The rolling half of a robot's forearm is a unit that slides out for repair. This part is its outer housing.

Depths are from the forearm's mouth inward. Angles run counter-clockwise as seen from the mouth, with 270° at the forearm's underside.

- Forearm tube: bore 50.8 mm, widened to 52.5 mm for the first 25 mm. Four M2.5 screws enter at 5 mm depth, at 0°, 90°, 180° and 270°; three M3 at 126 mm, at 0°, 180° and 315°.
- Rear cap: its Ø47.35 mm spigot enters this part, whose rear end is at 131. The M3 screws thread into the cap.
- A rolling barrel runs in two bearings, 35 × 47 × 7 mm, at 10 to 17 and 31 to 38. They are fitted from opposite ends.
- Behind the bearings a cable coils round the barrel and needs Ø46 mm.
- A 3 mm stop pin points inward at depth 21, at 0°, and takes 340 N. The barrel's own pin, which meets it, sweeps a Ø42 mm circle.
- Bearing loads at the elbow drive's peak: 720 N front, 650 N rear, in opposite directions.
- The unit must slide out by hand.
- Indoor use; two a year.

The housing is a long thin ring with seats on one axis, so it is turned from thick 6061-T6 tube. That wastes less metal than bar.

The outside is 50.55 mm over most of its length, 0.25 mm smaller than the drawn tube's bore, so it slides. Only the last 25 mm, at 52.46 mm, fits the widened mouth closely. That step centres the unit and sets its depth.

Between the bearings the bore narrows to 43 mm. This 14 mm land gives each bearing a shoulder and holds the stop pin in thick metal. The seats are 46.99 mm, 0.01 mm tight. Behind them the bore opens to 47.4 mm, which lets the rear bearing pass and leaves the cable 0.7 mm all round.

At the mouth the wall is 2.7 mm, enough for the M2.5 threads. The rear holes are plain, because the cap holds those threads.

CAD program (FreeCAD, mm):

```python
"""Cartridge sleeve. z runs along the forearm toward its mouth, which is at z = 245, so a depth from the mouth is 245 - z."""

import FreeCAD as App
import Part
from FreeCAD import Vector

CLEAR = {2: 2.4, 2.5: 2.9, 3: 3.4, 4: 4.5, 5: 5.5, 6: 6.6}
BALL = {"6004": (20, 42, 12), "6001": (12, 28, 8), "6901": (12, 24, 6), "6807": (35, 47, 7),
        "6704": (20, 27, 4), "686": (6, 13, 5), "6801": (12, 21, 5), "6803": (17, 26, 5), "71801": (12, 21, 5)}  # the deep-groove ones have C3 play, as both rings sit tight
SLIP = 0.04  # pilots and spigots
TIGHT = 0.01  # ball bearings' seats
GRIP_FIT = 0.02
TUBE_PLAY = 0.25  # plugs in a drawn tube
FORE_D = 57.15
FORE_WALL = 3.175
FORE_END = 245
FORE_BORE = FORE_D - 2 * FORE_WALL
CARTRIDGE_Z = 114
CARTRIDGE_SEAT_D = 52.5
CARTRIDGE_SEAT_Z = 220
MOUTH_SCREW_Z, CAP_SCREW_Z = 240, 119
ROLL_STOP_Z, ROLL_STOP_R = 224, (18.1, 21)  # the roll's stop lies between its bearings: how far the sleeve's pin and the barrel's reach
ROLL_BEARING_Z = (207, 228)
X = Vector(1, 0, 0)
Z = Vector(0, 0, 1)


def radial(angles, d, z):
    """Holes' mouths or screws' seats: each a point and the direction out of the metal."""
    outs = [App.Rotation(Z, a).multVec(X) for a in angles]
    return [(out * (d / 2) + Vector(0, 0, z), out) for out in outs]


def deeper(places, depth):
    return [(point - out * depth, out) for point, out in places]


def drill(places, d, depth):
    return [Part.makeCylinder(d / 2, depth, point, -out) for point, out in places]


MOUTH_SCREWS = radial((0, 90, 180, 270), FORE_D, MOUTH_SCREW_Z)
ROLL_CAP_SCREWS = radial((0, 180, 315), FORE_D, CAP_SCREW_Z)
ROLL_STOP = radial((0,), 2 * ROLL_STOP_R[0] + 16, ROLL_STOP_Z)

_, seat, width = BALL["6807"]
rear, front = ROLL_BEARING_Z
lead = 0.3

body_r = (FORE_BORE - TUBE_PLAY) / 2
mouth_r = (CARTRIDGE_SEAT_D - SLIP) / 2
bore_r = (seat + 0.4) / 2
seat_r = (seat - TIGHT) / 2
rib_r = 43 / 2

# Half the section. Edges that face an end get a lead-in, unless their step is too low for one.
section = [
    # outside
    (body_r - lead, CARTRIDGE_Z),
    (body_r, CARTRIDGE_Z + lead),
    (body_r, CARTRIDGE_SEAT_Z),
    (mouth_r - lead, CARTRIDGE_SEAT_Z),
    (mouth_r, CARTRIDGE_SEAT_Z + lead),
    (mouth_r, FORE_END - lead),
    (mouth_r - lead, FORE_END),
    # inside, back from the mouth
    (seat_r + lead, FORE_END),
    (seat_r, FORE_END - lead),
    (seat_r, front),
    (rib_r + lead, front),
    (rib_r, front - lead),
    (rib_r, rear + width + lead),
    (rib_r + lead, rear + width),
    (seat_r, rear + width),
    (seat_r, rear - 1),
    (bore_r, rear - 1),
    (bore_r, CARTRIDGE_Z + lead),
    (bore_r + lead, CARTRIDGE_Z),
]
points = [Vector(r, 0, z) for r, z in section]
profile = Part.Face(Part.makePolygon(points + points[:1]))
sleeve = profile.revolve(Vector(0, 0, 0), Z, 360)

holes = drill(MOUTH_SCREWS, 2.5, 6)
holes += drill(ROLL_CAP_SCREWS, CLEAR[3], 6)
holes += drill(deeper(ROLL_STOP, -1), 3 - GRIP_FIT, 7)

result = sleeve.cut(holes)
Part.show(result)
```
